Under a drone's battery bay hangs a box for electronics. Origin: its centre on the underside of the bay's floor; x across, z down.

It hangs by M4 screws in the floor at x ±152, y ±16. Cables enter from above through an opening 244 × 42 mm. Three units stand in it, each held by two M3 screws from below: converters 70 × 40 × 60 mm high at x −28 and 46 (screws ±28 mm from their centres), and a radar 46 × 46 × 26 mm at x 114 (screws ±16 mm). The radar looks down through the box. Converters and radar are sealed to IP67.

The rear face takes a payload socket (22 mm thread) at x 80, z 35, and two aerials (M8 studs) at x ±120, z 20. Contents weigh about 0.5 kg. Keep within 340 × 80 mm and 160 mm deep. It meets hose spray, and condensation must get out. Only 60 a year, so keep any tool simple.

The radar has to see through the floor and the aerials stand close to the wall, so metal is out. ASA takes sun and spray. I mould the box in one piece, 290 × 60 mm and 135 mm deep, with 2.5 mm walls, so the walls have no seam to leak. The box isn't watertight, though: its rim lies on the bay's floor without a gasket, and the cable opening and the drains are open. Water that gets in runs out below, and the units are sealed against it.

At 60 a year the tool must stay cheap. Every wall leans 1 degree, and the socket's and aerials' holes in the rear face are drilled afterwards in a jig. So the mould needs no slides. The lean costs 2.4 mm a side at the bottom, which still leaves 50 mm of width for the 46 mm radar.

A 3 mm flange, 316 × 48 mm, takes the four screws. The floor has clearance holes for the units' screws and two 5 mm drains. At the other end the floor steps up by 23 mm and carries a breather foot with a 6 mm hole. The front face has a raised panel, 1.5 mm proud.

The part in CadQuery (millimetres):

```python
"""Belly box. Drawn from the aircraft's centre, with y to the rear and z up: the brief's origin lies at (0, -177, -80)."""

import math
import cadquery as cq

DRAFT = 1
SLOPE = math.tan(math.radians(DRAFT))
TRAY_FLOOR = -80
BELLY_L, BELLY_W, BELLY_Y, BELLY_Z, BELLY_STEP_X, BELLY_STEP_Z, BELLY_WALL = 290, 60, -177, -215, -70, -192, 2.5
BELLY_EAR, BELLY_SCREWS = (316, 48, 3), [(x, BELLY_Y + y) for x in (-152, 152) for y in (-16, 16)]
BELLY_FOOT, BELLY_FOOT_D, BELLY_FOOT_H = (-125, BELLY_Y - 10), 34, 14
BELLY_CREASE, BELLY_PANEL = [(-125, -178), (130, -104)], 1.5
CONVERTER_X, CONVERTER, RADAR_X, RADAR = (-28, 46), (70, 40, 60), 114, (46, 46, 26)
OUTLET_X, OUTLET_Z, PANEL_HOLE, DRAIN_X = 80, -115, 22.5, 86
AERIAL_X = 120
AERIAL_Z = -100
STUD_HOLE = 8.4
CLEAR = {3: 3.4, 4: 4.5, 5: 5.5, 6: 6.6, 8: 9}
SIDES = (1, -1)


def drill(d, depth, places, z):
    """Upright pins for cutting holes, from z down by depth."""
    return cq.Workplane("XY", origin=(0, 0, z)).pushPoints(places).circle(d / 2).extrude(-depth)


def rounded(length, width, r):
    return cq.Sketch().rect(length, width).vertices().fillet(r)


def unit_screws(size):
    return [(s * (size[0] / 2 - 7), 0) for s in SIDES]


def on_back(x, z):
    """A plane on the sloping back, with its normal pointing out of the material."""
    y = BELLY_Y + BELLY_W / 2 - (TRAY_FLOOR - z) * SLOPE
    return cq.Plane(origin=(x, y, z), xDir=(1, 0, 0), normal=(0, 1, -SLOPE))  # its y points down


BELLY_UNITS = [(x, CONVERTER) for x in CONVERTER_X] + [(RADAR_X, RADAR)]
OUTLET_PLACE, AERIALS = on_back(OUTLET_X, OUTLET_Z), [on_back(s * AERIAL_X, AERIAL_Z) for s in SIDES]
BELLY_PORTS = [(OUTLET_PLACE, PANEL_HOLE)] + [(place, STUD_HOLE) for place in AERIALS]


def belly_panel(inset):
    """The front stands proud above a slanting crease."""
    (x0, z0), (x1, z1) = BELLY_CREASE
    face = cq.Plane(
        origin=(0, BELLY_Y - BELLY_W / 2 + inset, TRAY_FLOOR), xDir=(1, 0, 0), normal=(0, -1, -SLOPE)
    )
    panel = [
        (x0 + inset, 0),
        (x0 + inset + 2, z0 + inset - TRAY_FLOOR),
        (x1 - inset - 1, z1 + inset - TRAY_FLOOR),
        (x1 - inset, 0),
    ]
    wire = cq.Workplane(face).workplane(offset=-1).polyline(panel).close().val()
    flat = cq.Face.makeFromWires(wire)
    flat = flat.fillet2D(4, [v for v in flat.Vertices() if v.Center().z < TRAY_FLOOR - 1])
    return cq.Solid.extrudeLinear(flat, cq.Vector(0, -(1 + BELLY_PANEL), 0))


def belly_body(inset):
    """The box as a solid; with inset, the room inside it."""
    body = (
        cq.Workplane("XY", origin=(0, BELLY_Y, TRAY_FLOOR))
        .placeSketch(rounded(BELLY_L - 2 * inset, BELLY_W - 2 * inset, 8 - inset))
        .extrude(BELLY_Z + inset - TRAY_FLOOR, taper=DRAFT)
    )
    step = (
        cq.Workplane("XZ", origin=(0, BELLY_Y, 0))
        .polyline([
            (-BELLY_L, BELLY_STEP_Z + inset),
            (BELLY_STEP_X - 8 + 0.6 * inset, BELLY_STEP_Z + inset),
            (BELLY_STEP_X + 0.6 * inset, BELLY_Z + inset),
            (-BELLY_L, BELLY_Z + inset),
        ])
        .close()
        .extrude(BELLY_W, both=True)
    )
    # breather
    foot = cq.Solid.makeCone(
        BELLY_FOOT_D / 2 - 3 - inset,
        BELLY_FOOT_D / 2 - inset,
        BELLY_FOOT_H,
        cq.Vector(*BELLY_FOOT, BELLY_STEP_Z + inset - BELLY_FOOT_H),
    )
    return body.union(belly_panel(inset)).cut(step).union(foot)


def belly_moulding():
    ear = (
        cq.Workplane("XY", origin=(0, BELLY_Y, TRAY_FLOOR))
        .placeSketch(rounded(*BELLY_EAR[:2], 6))
        .extrude(-BELLY_EAR[2])
    )
    floor = BELLY_Z + BELLY_WALL
    unit_places = [(x + u, BELLY_Y) for x, size in BELLY_UNITS for u, _ in unit_screws(size)]
    return (
        belly_body(0)
        .union(ear)
        .cut(belly_body(BELLY_WALL))
        .cut(drill(6, 2 * BELLY_FOOT_H, [BELLY_FOOT], BELLY_STEP_Z))
        .cut(drill(5, BELLY_WALL, [(DRAIN_X, BELLY_Y + s * 15) for s in SIDES], floor))
        .cut(drill(CLEAR[4], BELLY_EAR[2], BELLY_SCREWS, TRAY_FLOOR))
        .cut(drill(CLEAR[3], BELLY_WALL, unit_places, floor))
    )


box = belly_moulding()
for place, size in BELLY_PORTS:
    box = box.cut(cq.Workplane(place).workplane(offset=1).circle(size / 2).extrude(-(BELLY_WALL + 2)))

result = box
```
